Each landing leg of a training drone hangs from a mount under the plastic hub. Take the point where the leg's axis meets the hub's level underside as the origin.

The leg is a 20 mm tube that runs down and outward at 21 degrees to the vertical. Its top end is 9 mm from the origin along the axis. It is cross-drilled 4.2 mm at 22 and 36 mm, in the plane of the splay. The hub is 3 mm thick here and has four M4 screws from above, at ±13.5 mm in the direction of the splay and ±13 mm across it. There is room for 40 x 38 mm against the hub.

A 3 g landing pushes the leg's foot up with 255 N, 180 mm outboard of the origin. Bent legs are changed in the field. 8,000 a year.

The landing bends the mount with 255 N x 180 mm = 46 N m. Over the 27 mm between the screw rows that pulls 1.7 kN on the inner pair, 0.85 kN each, so I want metal threads. A die casting in A380 gives them and forms the 21 degree angle for nothing.

A level flange, 38 x 36 mm and 5.5 thick, lies on the hub and holds the M4 threads. From it a sleeve follows the leg for 44 mm. Its bore is milled to 20.2 mm up to a ledge at 9 mm, so the leg has 35 mm of support and always stops at the right height.

Two M4 bolts go in from the outer side, through the leg, and screw into the thickened inner wall. There is no nut to hold, and one key frees the leg from the mount. Above the ledge the casting is cored out to keep its walls even.

CAD program (CadQuery, mm):

```python
"""Leg mount. From the brief's origin, z runs up the leg's axis and x points outward, square to it."""

import math
import cadquery as cq

DIE_DRAFT = 2
CLEAR = {3: 3.4, 4: 4.5, 5: 5.5, 6: 6.6}  # clearance holes
SPLAY = 21
LEG_D = 20
FITTING_D = 26.2
MOUNT_L, MOUNT_SEAT, MOUNT_FLANGE, MOUNT_SCREWS, MOUNT_BOLTS, MOUNT_RIB = 44, 9, (38, 36, 5.5), (13.5, 13), (-22, -36), 15


def cos(angle):
    return math.cos(math.radians(angle))


def tan(angle):
    return math.tan(math.radians(angle))


def four(x, y):
    return [(x, y), (-x, y), (-x, -y), (x, -y)]


def level(z):
    return cq.Workplane("XY").workplane(offset=z)


def turned(profile):
    """A (radius, height) profile revolved about the z axis."""
    return cq.Workplane("XZ").polyline(profile).close().revolve(360, (0, 0, 0), (0, 1, 0))


def upright(drop=0):
    """A level plane of the product, seen from a fitting on a leg."""
    plane = cq.Plane(cq.Location((0, 0, 0), (0, 1, 0), SPLAY))
    return cq.Workplane(plane).workplane(offset=-drop)


def mount_casting():
    length, width, thick = MOUNT_FLANGE
    r, tall = FITTING_D / 2, MOUNT_L + 12
    flange = cq.Sketch().rect(length * cos(SPLAY) + 0.8, width + 0.8).vertices().fillet(3)
    top_r = r + 1.1
    post = turned([(0, 12), (top_r, 12), (top_r - tall * tan(1.5), -MOUNT_L), (0, -MOUNT_L)])
    rib = (
        level(-MOUNT_L)
        .rect(2 * (MOUNT_RIB - 0.2), 2 * 3.8)
        .workplane(offset=MOUNT_L)
        .rect(2 * (MOUNT_RIB + 0.6), 2 * 4.6)
        .loft(ruled=True)
    )
    # the bolts' seat
    seat = (
        cq.Workplane("XY")
        .box(r + 10 - (MOUNT_RIB - 0.3), 12, MOUNT_L + MOUNT_BOLTS[0] + 6, centered=(False, True, False))
        .translate((MOUNT_RIB - 0.3, 0, -MOUNT_L))
    )
    core = turned([
        (0, -MOUNT_L),
        (LEG_D / 2 - 0.2, -MOUNT_L),
        (LEG_D / 2 - 1, -MOUNT_SEAT - 0.5),
        (LEG_D / 2 - 2, -MOUNT_SEAT - 0.5),
        (LEG_D / 2 - 2.5, 10),
        (0, 10),
    ])
    return (
        level(12)
        .workplane(invert=True)
        .placeSketch(flange)
        .extrude(30, taper=DIE_DRAFT)
        .cut(upright(thick).rect(120, 120).extrude(-40))
        .union(post)
        .union(rib)
        .cut(upright().rect(120, 120).extrude(40))
        .cut(seat)
        .cut(core)
    )


socket = turned([
    (0, -MOUNT_L),
    (LEG_D / 2 + 0.6, -MOUNT_L),
    (LEG_D / 2 + 0.1, 0.5 - MOUNT_L),
    (LEG_D / 2 + 0.1, -MOUNT_SEAT),
    (0, -MOUNT_SEAT),
])
screws = upright().pushPoints(four(*MOUNT_SCREWS)).circle(4 / 2).extrude(-MOUNT_FLANGE[2])
bolts = cq.Workplane("YZ").pushPoints([(0, z) for z in MOUNT_BOLTS])

mount = (
    mount_casting()
    .cut(socket)
    .cut(screws)
    .cut(bolts.circle(CLEAR[4] / 2).extrude(20, combine=False))
    .cut(bolts.circle(4 / 2).extrude(-20, combine=False))
)

result = mount
```
